Valves in a dispensing machine sit on thin upright plates, and a travelling cylinder pushes on one valve at a time with 63 N. This rib backs the plates between their main uprights.

- It stands between a lower rail with a level top and an upper rail, and leans forward by 8° with the plates. Along the plates' back face the two rails are 521 mm apart; the upper rail's underside is square to the plates.
- The plates' M5 screws meet it 24, 216 and 380 mm below the upper rail.
- Valve nuts on one side and outlet tubes on the other leave a gap 12.5 mm wide.
- It may give 0.2 mm at most under the push.
- Both rails are 304 stainless steel, and it is welded to them.
- 42 a year.

The gap allows little width, so the stiffness has to come from depth. I take flat bar of 10 × 30 mm and set it on edge. It leaves about 1 mm to the tubes and 1.5 mm to the nuts. With 63 N at the middle row, 202 mm below the top, the bar bends by about 0.04 mm, even if its ends are reckoned as free to turn.

It is 304 like its rails, sawn square at the top and at 8° at the foot, so that it stands on the level rail while its front lies flat on the plates. The three M5 holes are tapped 10 mm deep into the front edge, with 2.5 mm of metal on either side. They are made through the plates once the rack is welded, because welding would shift holes that were drilled before.

The part in CadQuery (millimetres):

```python
"""Rack rib, drawn lying down: x runs up it from the lower rail's top, and z points to the plates, whose back face is at z = 20."""

import math
import cadquery as cq

TUBE = 40
HALF = TUBE / 2
FLOOR_GAP, BASE_H = 120, 680
LOWER_H = 390
BASE_Z = FLOOR_GAP + HALF  # the centre lines of the rails
SILL_Z = BASE_Z + BASE_H + TUBE
MID_Z = SILL_Z + LOWER_H + TUBE
LEAN = 8
FIELD_Z = 1625
ROW_PITCH = 96
ROWS = [ROW_PITCH * k for k in (2, 1, 0, -1, -2)]
PLATE_T = 6
PLATE_SCREWS = (-250, 48, 222)
UPRIGHT_TOP = PLATE_SCREWS[-1] - HALF
RIB_W, RIB_H, RIB_THREAD_L = 10, 30, 10  # the ribs stand behind the plates' mullions
RIB_SCREWS = [row - math.copysign(14, row) for row in ROWS[::2]]
UPRIGHT_FOOT = (MID_Z + HALF - FIELD_Z - (PLATE_T + HALF) * math.sin(math.radians(LEAN))) / math.cos(math.radians(LEAN))
PITCH = {3: 0.5, 4: 0.7, 5: 0.8, 6: 1, 8: 1.25, 10: 1.5, 16: 2}


def tapped(body, d, points, depth):
    """Blind tapped holes: the thread, and the core drilled three pitches further."""
    pitch = PITCH[d]
    core = round(d - pitch + 0.01, 1)
    return body.pushPoints(points).cboreHole(core, d, depth, depth + 3 * pitch)


length = UPRIGHT_TOP - UPRIGHT_FOOT
slope = math.tan(math.radians(LEAN))

rib = (
    cq.Workplane("XZ")
    .polyline([
        ((HALF - RIB_H) * slope, HALF - RIB_H),
        (length, HALF - RIB_H),
        (length, HALF),
        (HALF * slope, HALF),
    ])
    .close()
    .extrude(RIB_W / 2, both=True)
)
rib = tapped(
    rib.faces(">Z").workplane(origin=(0, 0, HALF)),
    5,
    [(y - UPRIGHT_FOOT, 0) for y in RIB_SCREWS],
    RIB_THREAD_L,
)

result = rib
```
